Make the screw that locks a selector handle in one of five positions, by fingers only. Heights are in mm from the cover plate.

The handle is aluminium. Its nose has an upright M8 thread from 8.6 to 38.6, at 40 from the handle's pivot. Under it lies a fixed steel ring, its top at 6. The ring has five countersinks, 18° apart on the same radius, each 12 wide at 90° and running into a 4 mm through hole. Screwed down, it must pull a slightly misplaced handle true and hold it without shake against 3 N m. Backed off by five turns, it must clear the ring. It must never seat on anything but a countersink. Rain, frost and long neglect are normal. We fit 500 a year.

A cone finds its own centre, so the tip is a 90° cone to match the countersinks, running from the full 8 mm down to a point rounded to a 0.7 radius. The countersinks nearly touch, 12 wide at 12.5 spacing, so the point slides into the nearest one, except from midway. There a 0.6 flat could stand on the 0.5 of ring left between two countersinks, and the screw would tighten with the handle between positions. Even a round point could rest on that strip, so the ring's designer is asked to open the countersinks' rims to 13.5 wide with a 120° cutter. That leaves only a ridge between them, from which the round point slips to either side, and it spares the seats: they stay at 90° up to 9.9 wide, and the cone needs 8. Should the point ever balance on the ridge, the head stands 8.8 above the nose instead of 3.4: back the screw off, nudge the handle and tighten again. At home the cone's shoulder stands 4 above the cover, where the countersink is just 8 wide, and it bears all round. The handle's 3 N m is only 75 N at this radius.

The threaded shank is 38 long. That puts the head's underside at 42, 3.4 above the nose, so the head never lands first and the cone alone takes the load. Five turns lift the screw by 6.25, and the point clears the ring by about half a millimetre.

The head is 18 across and 10 high, knurled for cold fingers. Stainless 303 turns easily from bar and doesn't rust; it is passivated after turning. But the handle is aluminium, which corrodes against stainless in the wet until the thread seizes. The thread must be coated with a water-resistant anti-seize paste, free of copper and graphite, when the screw is fitted and whenever it has been out.

CAD program (build123d, mm):

```python
"""Lock screw. A knurled screw: its cone, from z = 0 down, draws the handle to the nearest position. Screwed home, z = 0 stands 4 above the cover plate. The knurl is not drawn"""

from math import copysign
from build123d import *

LOCK_M, LOCK_L, LOCK_HEAD_D, LOCK_HEAD_H, LOCK_POINT_D, LOCK_POINT_R = 8, 38, 18, 10, 0.6, 0.7  # the radius takes up the point's flat, which could stand between two countersinks
PITCH = {6: 1, 8: 1.25, 10: 1.5, 12: 1.75, 16: 2, 24: 2, 27: 1, 30: 2, 42: 3, 48: 2}  # fine from M24 up


def outline(points, plane=Plane.XZ):
    """A closed sketch through (u, v) points; a third number rounds that corner."""
    with BuildSketch(plane) as sketch:
        with BuildLine():
            Polyline([point[:2] for point in points], close=True)
        make_face()
        for u, v, radius in (point for point in points if len(point) == 3):
            fillet(sketch.vertices().sort_by_distance((u, v, 0))[0], radius)
    return sketch.sketch


def relief(size):
    """Diameter and width of the groove that a male thread runs out into."""
    return size - 1.5 * PITCH[size], PITCH[size] + 1


def threaded_end(size, shoulder, tip):
    """The outline of a male thread, from the relief at its shoulder to the chamfer at its tip."""
    (neck, width), r, way = relief(size), size / 2, copysign(1, tip - shoulder)
    return [(neck / 2, shoulder), (neck / 2, shoulder + way * width), (r, shoulder + way * width), (r, tip - way * (r - neck / 2)), (neck / 2, tip)]


top, r, point = LOCK_L + LOCK_HEAD_H, LOCK_HEAD_D / 2, (LOCK_POINT_D - LOCK_M) / 2
head = [(0, top), (r - 1, top), (r, top - 1), (r, LOCK_L + 1), (r - 1, LOCK_L)]
tip = [(LOCK_M / 2, 0), (LOCK_POINT_D / 2, point, LOCK_POINT_R), (0, point)]
with BuildPart() as part:
    revolve(outline([*head, *threaded_end(LOCK_M, LOCK_L, 0)[:3], *tip]), Axis.Z)

result = part.part
```
